On a take-out robot, a stage runs up and down through a slide. This guard stands on the slide's front, keeps hands off the stage and shields its hoses. Datum: the stage's axis at the slide's middle height; x right, y back, z up.

- Four M4 threads in the face y = -69, at x = -56 and 29, z = 68 and 118
- Those mounts span x = -68 to 36.5; below z = 50 a plate stands in front of that face
- Two hoses enter from the left at y = -54, z = 93 through an 18 mm grommet, climb to z = 374, and hang on the left in a loop from y = -66.5 to -9.5
- Hose clip on the left: M3 at y = -49.5, z = 346; tie mount on the right: M4 at y = -18, z = 364
- On the right, a moving hose and fitting come forward to y = -9
- The slide accelerates at up to 16 m/s², sideways, when the traverse that carries it overruns and brakes from 1.13 m/s in 41 mm
- 200 a year

Front and both sides need covering, while the back must stay open for the stage. One sheet bent into a U does it with two folds.

The guard starts at z = 51, just above the plate below it, and ends at 375, 1 mm above the crest of the climbing hoses. The left wall reaches back to y = -9, which covers the hose loop's full depth. The right wall is 3 mm shorter and stops at y = -12, because the moving hose and fitting pass there. Inside, the walls clear the mounts by 1.5 and 2 mm.

Since it rides on the slide, it is 1.5 mm aluminium 5052-H32: about 0.3 kg, where steel would weigh 0.9 kg. This alloy also bends without cracking.

All holes are laser-cut in the flat: four for screws, one for the grommet and two for the clips. Brushing breaks the edges by 0.3 mm before powder coating, as hands and hoses touch them.

The model, in build123d:

```python
"""Arm guard."""

from collections import Counter
from build123d import *

RIGHT = (1, 0, 0)
LEFT = (-1, 0, 0)
BACK = (0, 1, 0)
UP = (0, 0, 1)
CLEAR = {3: 3.4, 4: 4.5, 5: 5.5, 6: 6.6, 8: 9, 10: 10.5}
SHEET = 1.5
EDGE_BREAK = 0.3  # on the cut edges that a hand meets, where the piece is too large to tumble
SLIDE_FRONT = -69
GUARD_X0, GUARD_X1, GUARD_BACK, GUARD_Z0, GUARD_Z1 = -71, 40, -9, 51, 375
GUARD_HOLES = [(x, z) for x in (-56, 29) for z in (68, 118)]
GUARD_CLIP = (-18, 364)
GUARD_RELIEF = 3  # its right wall is so much shorter, to clear the lift cylinder's speed controller and hose
HOSE_LOOP, HOSE_LOOP_R, HOSE_PITCH = (-38, 340), 19, 6.5  # y and z of their middle with the arm up; the inner one's radius
HOSE_ENTRY = (-54, 93)
GUARD_GROMMET_D = 18
TWIN_CLIP_SCREW = 14
FIXED_CLIP = (GUARD_X0 + SHEET, HOSE_LOOP[0] - HOSE_LOOP_R - HOSE_PITCH + TWIN_CLIP_SCREW, HOSE_LOOP[1] + 6)  # on the guard


def facing(point, way, x=None):
    """The place at a point whose z points along way."""
    return Plane(Vector(point), x_dir=x, z_dir=way).location


def rounds(points, way, d, length, mode=Mode.ADD):
    with Locations(*[facing(point, way) for point in points]):
        Cylinder(d / 2, length, align=(Align.CENTER, Align.CENTER, Align.MIN), mode=mode)


def outline(corners, plane=Plane.XY):
    """A polygon on a plane; a corner's third number is its radius."""
    with BuildSketch() as sketch:
        area = sum(a[0] * b[1] - a[1] * b[0] for a, b in zip(corners, corners[1:] + corners[:1]))
        Polygon(*[c[:2] for c in (corners if area > 0 else corners[::-1])], align=None)
        for u, v, radius in (c for c in corners if len(c) == 3):
            fillet(sketch.vertices().sort_by_distance((u, v, 0))[0], radius)
    return plane * sketch.sketch


def prism(corners, axis, start, end, mode=Mode.ADD):
    """An outline drawn along x (corners are y, z), y (x, z) or z (x, y)."""
    plane, way = {"x": (Plane.YZ.offset(start), RIGHT), "y": (Plane.XZ.offset(-start), BACK), "z": (Plane.XY.offset(start), UP)}[axis]
    extrude(outline(corners, plane), end - start, dir=way, mode=mode)


def folded(path, t):
    """The section of a sheet that lies to the left of a path, bent at an inside radius of t."""
    ways = [(Vector(*b) - Vector(*a)).normalized() for a, b in zip(path, path[1:])]
    near, far = [], []
    for point, before, after in zip(path, ways[:1] + ways, ways + ways[-1:]):
        other = Vector(*point) + Vector(UP).cross(before + after) * (t / (1 + before.dot(after)))
        turn = before.cross(after).Z
        radii = ((), ()) if abs(turn) < 1e-6 else ((2 * t,), (t,)) if turn > 0 else ((t,), (2 * t,))
        near.append((*point, *radii[0]))
        far.append((other.X, other.Y, *radii[1]))
    return near + far[::-1]


def pierce(points, way, d, depth):
    """Holes that are cut with the outline."""
    rounds(points, way, d, depth, Mode.SUBTRACT)


def break_edges(part, t, size):
    """Chamfers a sheet's outline and cut-outs on both faces, but not round holes; size 0 leaves every edge as the laser cuts it."""
    if size:
        sides = [face for face in part.faces() if all(abs(edge.length - t) > 0.001 for edge in face.edges())]
        rims = Counter(edge for face in sides for edge in face.edges() if not edge.is_closed)
        chamfer([edge for edge, count in rims.items() if count == 1], size)


edge = EDGE_BREAK

front = SLIDE_FRONT - SHEET
with BuildPart() as p:
    prism(folded([(GUARD_X0, GUARD_BACK), (GUARD_X0, front), (GUARD_X1, front), (GUARD_X1, GUARD_BACK - GUARD_RELIEF)], SHEET), "z", GUARD_Z0, GUARD_Z1)
    pierce([(x, front, z) for x, z in GUARD_HOLES], BACK, CLEAR[4], SHEET)
    pierce([(GUARD_X1, *GUARD_CLIP)], LEFT, CLEAR[4], SHEET)
    pierce([(GUARD_X0, *HOSE_ENTRY)], RIGHT, GUARD_GROMMET_D, SHEET)
    pierce([FIXED_CLIP], LEFT, CLEAR[3], SHEET)
    break_edges(p.part, SHEET, edge)

result = p.part
```
